A cabinet's sheet-steel door closes between two square legs, and something on the latch side must stop it in its closed place. Measured from that leg's inner face, the door's 2 mm side flange stands 2 to 4 mm away, and its rear edge must come to rest 29 mm behind the leg's front face; the leg is 40 mm deep. Allow for someone leaning on the door with 200 N in a dry workshop, and for 24 pieces a year.

With the flange only 2 to 4 mm from the leg, a small tab welded to the leg's inner face is enough. It is laser-cut from 3 mm S235, the same kind of steel as a welded frame, and needs no bend.

The tab stands with its front face 29 mm behind the leg's front, and its 3 mm thickness stays within the leg's depth. It is 40 mm high and reaches 20 mm into the opening. The 200 N acts 3 mm from the weld, so the bending stress is 200 x 3 / (40 x 3² / 6) = 10 MPa. Even at the tab's tip it would be only 67 MPa.

Weld the tab along its rear face only, with a 3 mm fillet. The flange lands from 2 mm off the leg, so the same fillet in front would hold the door 1 mm out of its closed place. The weld's 2.1 mm throat sees about 200 x 3 / (40 x 2.1² / 6) = 20 MPa, which is still little.

The two free corners are rounded to 4 mm, since hands reach past them into the cabinet.

CAD program (CadQuery, mm):

```python
"""Door stop. X = 0 is the leg's inner face, Y = 0 the tab's front face, 29 behind the leg's front, and Z = 0 the tab's mid-height."""

import cadquery as cq

DOOR_STOP = (20, 3, 40)

result = (
    cq.Workplane("XY")
    .box(*DOOR_STOP, centered=(False, False, True))
    .edges("|Y and >X")
    .fillet(4)
)
```
